The lid of a robot's waste box holds a germicidal tube that shines down on the waste. Bags and fingers from below must not reach the glass, yet most of the light has to get through. Depths count down from the mounting bosses in the lid.

- Four bosses for 2.9 mm tapping screws, on 63 x 200 mm, centred on the tube.
- The tube is 16 mm in diameter and 212 mm long, its axis 11.5 mm down. Its end holders are 18 mm wide and reach 20.5 mm down, and 112 mm to each side of the middle.
- The lamp's reflector, 38 mm wide, reaches 1 mm below the bosses.
- The guard passes through an opening of 120 x 266 mm when the lid shuts. The bin's rim lies 63 mm down.
- An overfull bag may press up with 50 N.
- It stands in UV-C light whenever the lamp is on.
- 25 a year.

UV-C makes many plastics brittle, so the guard is bare aluminium, 1 mm 5052, laser-cut and bent to a hat.

The hat is 230 mm long, to cover tube and holders. Its legs leave 45 mm between them, clear of the reflector, and it is 24.5 mm deep. Its inner face then lies 4 mm below the glass and 3 mm below the holders.

Thirty-three slots, 30 x 4 mm, cross the bottom at a pitch of 6 mm. Along the tube that leaves two thirds open. Slots of 9 mm at a pitch of 12 mm would leave three quarters open, but they wouldn't keep fingers off the glass: a fingertip enters a 9 mm slot, and the glass lies only 5 mm above the guard's underside. ISO 13857 asks for 80 mm behind a slot that wide, and for 2 mm behind one of up to 4 mm. The bars between are 2 mm wide. If all 32 of them share 50 N, each carries 1.6 N over 30 mm, which bends it to about 18 MPa.

Open ends would let a finger in as well: beside each holder a gap of 13.5 mm would lead to the glass, which starts only 9 mm in, where ISO 13857 asks for 120 mm. So each end has a flap, 40 mm wide and 22 mm high, folded up from the bottom with its outer face flush with the legs' ends. It leaves 2.5 mm to each leg, 2 mm to the holder and 1.5 mm to the reflector. A slit on each side of its root, 1 mm wide and 3 mm deep, lets it fold without tearing the bottom.

The flanges turn outwards to the bosses, with 3.4 mm holes, so the guard comes off downwards with four screws when the tube needs changing.

CAD program (build123d, mm):

```python
"""Lamp guard. z runs up from the underside of its bottom; the bosses' faces lie at z = 24.5, and the tube runs along y."""

from build123d import *

LAMP_GUARD_L, LAMP_GUARD_SPAN, LAMP_GUARD_W, LAMP_GUARD_H = 230, 46, 76, 24.5
LAMP_GUARD_T = 1
LAMP_GUARD_HOLES = (63, 200)
LAMP_GUARD_SLOT, LAMP_GUARD_SLOTS, LAMP_GUARD_PITCH = (30, 4), 33, 6  # 4 mm keeps fingertips off the glass
LAMP_GUARD_FLAP, LAMP_GUARD_RELIEF = (40, 22), (1, 3)  # end flaps: width and height; slits beside their roots: width and depth
CLEAR = {3: 3.4, 4: 4.5, 5: 5.5, 6: 6.6, 8: 9}


def grid(dx, dy, x=0, y=0):
    return [(x + i * dx / 2, y + j * dy / 2) for j in (-1, 1) for i in (-1, 1)]


def folded(points, thickness, plane=Plane.XZ, radius=None):
    """Section of a sheet folded along this middle line; the inside radius is one thickness unless it is given."""
    with BuildSketch() as section:
        with BuildLine():
            FilletPolyline(*points, radius=(radius or thickness) + thickness / 2)
        trace(line_width=thickness)
    return plane * section.sketch


def hat_line(length, span, web_z, flange_z):
    return [(-length / 2, flange_z), (-span / 2, flange_z), (-span / 2, web_z), (span / 2, web_z), (span / 2, flange_z), (length / 2, flange_z)]


LAMP_GUARD_LINE = hat_line(LAMP_GUARD_W, LAMP_GUARD_SPAN, LAMP_GUARD_T / 2, LAMP_GUARD_H - LAMP_GUARD_T / 2)

with BuildPart() as guard:
    extrude(folded(LAMP_GUARD_LINE, LAMP_GUARD_T), amount=LAMP_GUARD_L / 2, both=True)
    with Locations(*[(0, s * LAMP_GUARD_L / 2, 0) for s in (-1, 1)]):  # room for the flaps' bends and the slits beside them
        Box(LAMP_GUARD_FLAP[0] + 2 * LAMP_GUARD_RELIEF[0], 2 * LAMP_GUARD_RELIEF[1], 4 * LAMP_GUARD_T, mode=Mode.SUBTRACT)
    for s in (-1, 1):  # a flap closes each end
        end = s * (LAMP_GUARD_L - LAMP_GUARD_T) / 2
        flap_line = [(end - s * 2 * LAMP_GUARD_RELIEF[1], LAMP_GUARD_T / 2), (end, LAMP_GUARD_T / 2), (end, LAMP_GUARD_FLAP[1])]
        extrude(folded(flap_line, LAMP_GUARD_T, Plane.YZ), amount=LAMP_GUARD_FLAP[0] / 2, both=True)
    with BuildSketch():
        with GridLocations(0, LAMP_GUARD_PITCH, 1, LAMP_GUARD_SLOTS):
            SlotOverall(*LAMP_GUARD_SLOT)
    extrude(amount=LAMP_GUARD_T, mode=Mode.SUBTRACT)
    with Locations(*grid(*LAMP_GUARD_HOLES)):
        Hole(CLEAR[3] / 2)

result = guard.part
```
